- Ring on the floor of a loose draft shield: it centres the shield round a balance's weighing post and holds back spilt liquid.
- Datum: upper face of the shield's floor, on the post's axis.
- Shield: stainless sheet, 0.6 mm thick, 124 × 116, with a 22.2 mm hole. Its underside must lie flat on the sheet below.
- A fixed plastic tube stands round the post, 19 mm across at its top, 3.3 mm above the datum, and 19.1 at the datum.
- The pan support's hub, 26 mm across, hangs above with its underside at 6.4 mm. It sinks by up to 0.6 mm and must never be touched. Drips fall from its edge.
- Up to 20 ml may be spilt. The space is heated to as much as 199 °C.
- The shield is lifted out by hand and washed; the ring bears no more than its weight, about 1 N.
- 3,000 a year.

Drips leave the hub 13 mm from the axis, so the ring is 24 mm across and they land 1 mm outside it. It stands 4 mm high. Even if all 20 ml stayed on the shield's floor, it would be 20,000 / (124 × 116) = 1.4 mm deep. The ring also tops the plastic tube by 0.7 mm, yet leaves 1.8 mm under the hub at its lowest.

I turn it from stainless tube, of the same 304 as the shield, so the two can be welded and washed as one piece. A round part this small needs no tool of its own.

The bore is 19.8 mm, 0.4 clear of the tube's top all round: close enough to centre the shield, loose enough to lift off. A 0.5 mm chamfer at the lower end of the bore leads it onto the tube.

Below, a spigot 22 mm across centres the ring in the shield's hole for welding. At 0.5 mm long it stays within the 0.6 mm sheet, so the shield still lies flat.

The part in build123d (millimetres):

```python
"""Shield collar."""

from build123d import *

POST_HOLE = 19.8
COLLAR_D, COLLAR_HIGH, COLLAR_EDGE, SPIGOT_D, SPIGOT_LONG = 24, 4, 0.5, 22, 0.5
ON_BASE = (Align.CENTER, Align.CENTER, Align.MIN)
HANGING = (Align.CENTER, Align.CENTER, Align.MAX)

with BuildPart() as p:
    Cylinder(COLLAR_D / 2, COLLAR_HIGH, align=ON_BASE)
    Cylinder(SPIGOT_D / 2, SPIGOT_LONG, align=HANGING)
    chamfer(p.edges().filter_by(GeomType.CIRCLE).sort_by(Axis.Z)[-1], COLLAR_EDGE)
    Hole(POST_HOLE / 2)
    chamfer(p.edges().filter_by(GeomType.CIRCLE).group_by(Axis.Z)[0].sort_by(SortBy.RADIUS)[0], COLLAR_EDGE)

result = p.part
```
